A prosthetic hand plugs into the arm with a barrel, and twenty balls lock it there. Your part is the barrel's skin: it keeps the balls in and takes the pull from them.

All sizes are mm from the barrel's end, z 0. The arm's bore suits a 34 mm barrel. Inside, an aluminium core stands from z 3 to 11.4, where it steps out to 34. It is 32.65 across up to z 7.2, and 32.85 from z 7.7 up. The balls are 3.5 across, at z 5 on a radius of 15.71, evenly spaced from bearing 0. They must stand 0.46 proud when locked. Below the core sits a screwed crown: radius 13.95 up to z 2, then 12.4 up to z 3, where it meets the core. The arm's release ring needs two free spaces, 24 wide, above z 9.4 at bearing −76 degrees and opposite.

A loaded hand pulls with 70 N, and the barrel is plugged in daily by a sweaty wearer. 150 a year.

Balls bear on the edges of their holes, and the outside rubs in the arm's bore, so I use 420 stainless: it is turned soft, drilled in an indexing jig, then hardened and ground in its seat.

Between the core and the 34 mm barrel there is room for a 0.6 mm wall. The holes are 3.3 mm, 0.2 less than the balls, so these stand out but can't leave. About 2 mm of wall remain between holes. A window 2.4 mm wide runs up from each hole to z 7.3.

The press fit on the core shouldn't carry the pull. So a flange 1 mm thick reaches inward at z 2 to 3, down to a radius of 12.5, and is trapped between core and crown. The 70 N then go into the crown's screws.

The lower edge has a 0.5 mm chamfer to find the arm's bore. Two notches at the top, cut in one pass, clear the release ring.

The part in CadQuery (millimetres):

```python
"""Ball retainer."""

import cadquery as cq

GAP = 0.1
WRIST_D, RETAINER_T, RETAINER_TOP, RETAINER_STEP = 34, 0.6, 9.4, 11.4
BALL_HOLE = 3.3
BALL_Z = 5
BALLS = 20
BALL_TURNS = [k * 360 / BALLS for k in range(BALLS)]
BALL_WINDOW = (2.4, 2.3, 0.85)  # the window over each ball: width, height from its centre, and round corners
NOTCH_W, NOTCH_TURN, RACE_R = 24, -76, 13.95
CROWN_TOP = 3
LEDGE_R, LEDGE_Z = 12.4, 2  # the crown holds the retainer's flange here, so that the hand hangs on its screws

outer, inner, (width, height, corner) = WRIST_D / 2, WRIST_D / 2 - RETAINER_T, BALL_WINDOW
retainer = (
    cq.Workplane("XZ")
    .polyline([(RACE_R + GAP, 0), (outer - 0.5, 0), (outer, 0.5), (outer, RETAINER_STEP), (inner, RETAINER_STEP), (inner, CROWN_TOP),
               (LEDGE_R + GAP, CROWN_TOP), (LEDGE_R + GAP, LEDGE_Z), (RACE_R + GAP, LEDGE_Z)])
    .close()
    .revolve(360, (0, 0, 0), (0, 1, 0))
)

notches = (  # notches for the socket's release ring
    cq.Workplane("XY", origin=(0, 0, RETAINER_TOP))
    .rect(40, NOTCH_W)
    .extrude(5)
    .rotate((0, 0, 0), (0, 0, 1), NOTCH_TURN)
)
retainer = retainer.cut(notches)

ball_hole = cq.Workplane("YZ", origin=(RACE_R + 0.5, 0, BALL_Z)).circle(BALL_HOLE / 2).extrude(4)
window = (
    cq.Workplane("YZ", origin=(inner, 0, BALL_Z + height / 2))
    .rect(width, height)
    .extrude(1, both=True)
    .edges("|X")
    .fillet(corner)
)
opening = ball_hole.union(window)
for a in BALL_TURNS:
    retainer = retainer.cut(opening.rotate((0, 0, 0), (0, 0, 1), a))

result = retainer
```
